- Leads a robot's cables through the middle of its elbow gearbox and keeps the grease away from them.
- Datum: the outer face of the gearbox's output, with depths measured inward.
- The output has a recess 38 mm across and 4 mm deep, then a bore of 29.96 mm down to 19 mm. The part is held here and turns with it.
- From 20 to 71 mm it passes a fast-turning sleeve of 33 mm bore, which it must not touch.
- A lip seal 30 × 42 × 7 in the housing closes round it from 79 to 86 mm. The wall that it passes ends at 91 mm.
- Inside: an 11.5 mm cable bundle and a 4 mm hose, threaded with their contacts, and a push-in bush for a 25.4 mm hole at the far end. They come in through a bush of 22 mm bore in the arm, which ends 1 mm in front of the datum.
- Turns through about 300° at up to 260°/s. 1,500 a year.

The seal fixes the outside at 30 mm and the bush the bore at 25.4, so the wall is 2.3 mm. That suits seamless steel tube, turned to size. Down to 19 mm, where the output's bore ends, the tube is 30 mm across and presses into the 29.96 bore with 0.04 of interference.

The same 30 mm the whole way would spoil the seal. The far end goes in first, so the seal's track, 0.04 larger than the bore, would be dragged through 15 mm of press fit and scored lengthwise, and grease would creep out along the scores. So the outside is 29.90 ± 0.02 from 20 mm to the far end, with a taper from 19 to 20 mm up to the 30 mm seat. That slides through the bore and is still within h11 (29.87 to 30), which a 30 mm seal takes. It leaves 2.25 mm of wall, and passes the fast sleeve with 1.55 mm all round.

A collar, 37 mm across and 4 thick, drops into the recess. It sets the depth when the tube is pressed home and ends flush. The length of 91 mm takes the tube through the seal and level with the end of the wall.

A lip wears a groove in soft steel, so the material is C45, induction-hardened at the seal's end, and the outside is ground. A 1 mm chamfer there lets the tube enter the lip without cutting it. The bore is chamfered at both ends, 1.5 mm at the collar, so that no contact catches there as it is threaded in. The arm's bush, 22 mm inside, keeps the wires off that edge.

The model, in FreeCAD:

```python
"""Narrow cable tube."""

import FreeCAD as App
import Part
from FreeCAD import Vector


def chamfered(steps):
    """A turned profile from (diameter, z, chamfer if any) corners."""
    out = []
    for a, b, c in zip(steps[-1:] + steps, steps, steps[1:] + steps[:1]):
        toward = lambda p: (b[0] + 2 * b[2] * ((p[0] > b[0]) - (p[0] < b[0])), b[1] + b[2] * ((p[1] > b[1]) - (p[1] < b[1])))
        out += [toward(a), toward(c)] if len(b) > 2 else [b]
    return out


def half_section(steps):
    """Face to revolve about z, from (diameter, z) corners."""
    points = [Vector(d / 2, 0, z) for d, z in steps]
    return Part.Face(Part.makePolygon(points + points[:1]))


COLLAR_T = 4
SEAT_END, RELIEF = 19, 0.1  # where the press fit ends, and how much smaller the tube is beyond it, so that the seal's track isn't scored on its way in


def cable_tube(tube, bore, collar, length):
    """Its collar's top lies on z = 0."""
    return chamfered([
        (bore, -length, 0.8),
        (tube - RELIEF, -length, 1),
        (tube - RELIEF, -SEAT_END - 1),
        (tube, -SEAT_END),
        (tube, -COLLAR_T),
        (collar, -COLLAR_T),
        (collar, 0, 0.5),
        (bore, 0, 1.5),
    ])


NARROW_TUBE = cable_tube(tube=30, bore=25.4, collar=37, length=91)

result = half_section(NARROW_TUBE).revolve(Vector(0, 0, 0), Vector(0, 0, 1), 360)
Part.show(result)
```
